- Upper chord of the front boom of a crusher's main girder. The boom carries a magnet frame and the front of a conveyor.
- Datum: the boom's root, where the top edge of the 20 mm web meets the taller girder. The web goes on behind the root, and both its faces are free there for 1.3 m.
- The web's edge runs level for 520 forward, climbs to 370 high at 1,660 forward, then runs level to 1,820.
- The lower chord's middle lies 210 below the datum.
- The magnet frame's feet stand on top at 130 and 1,760 forward, each held by two M12 screws at 60 either side of the web's middle.
- Load per girder: 8 kN from the magnet at 1.06 m and about 15 kN from the conveyor at 0.94 m.
- Outdoors, with vibration. 80 a year.

The root sees 8 × 1.06 + 15 × 0.94 = 23 kN·m. With 220 mm between the chords' middles, this chord pulls with 105 kN.

It is a strip of S355, 160 wide and 20 thick, cut and then bent twice to follow the web. The radii are wide, 200 and 280 inside, so the plate bends without distress.

The difficulty is the root: a chord that stops where the girder gets taller would leave its pull to one short weld. So the rear end is forked. A slot 22 wide lets two tines of 69 run on for 760 mm along both faces of the web, and long welds pass the force over gradually. The tines carry 105,000 / (2 × 69 × 20) = 38 MPa.

The four M12 holes are tapped straight through the 20 mm, so the feet need no nuts underneath.

The model, in CadQuery:

```python
"""Boom top flange.

The brief's datum lies at x = -3560, z = 1220, and y = 0 is the web's middle. Forward is -x, up is +z.
"""

import math
import cadquery as cq

M12 = 12
WEB_T = 20
FLANGE_T = 20
FLANGE_WIDTH = 160
BOOM_TOP_LINE = [(-5380, 1590), (-5220, 1590, 200), (-4080, 1220, 300), (-3560, 1220)]
BOOM_FORK_END = (-2800, BOOM_TOP_LINE[-1][1])
HOOP_FEET = [(-5320, 1610), (-3690, 1240)]
HOOP_BOLTS = [(0, -60), (0, 60)]

start, (x1, z1, r1), (x2, z2, r2) = BOOM_TOP_LINE[:-1]
slope = math.atan2(z1 - z2, x2 - x1)
shift = FLANGE_T * math.tan(slope / 2)  # of the upper face's corners along x

lower = [start, (x1, z1), (x2, z2), BOOM_FORK_END]
upper = [
    (start[0], start[1] + FLANGE_T),
    (x1 + shift, z1 + FLANGE_T),
    (x2 + shift, z2 + FLANGE_T),
    (BOOM_FORK_END[0], BOOM_FORK_END[1] + FLANGE_T),
]

part = cq.Workplane("XZ").polyline(lower + upper[::-1]).close().extrude(FLANGE_WIDTH / 2, both=True)

# Bends, the inside of each first
for (x, z), radius in [
    (lower[1], r1),
    (upper[1], r1 + FLANGE_T),
    (upper[2], r2 - FLANGE_T),
    (lower[2], r2),
]:
    part = part.edges("|Y").edges(cq.selectors.NearestToPointSelector((x, 0, z))).fillet(radius)

# Slot for the web
slot_start = BOOM_TOP_LINE[-1][0] - 1
part = part.cut(
    cq.Workplane("XY", origin=(slot_start, 0, BOOM_FORK_END[1])).box(
        BOOM_FORK_END[0] - slot_start, WEB_T + 2, FLANGE_T, centered=(False, True, False)
    )
)

# Bolt holes for the magnet frame's feet
for x, z in HOOP_FEET:
    part = part.cut(
        cq.Workplane("XY", origin=(x, 0, z)).pushPoints(HOOP_BOLTS).circle(M12 / 2).extrude(-FLANGE_T)
    )

result = part
```
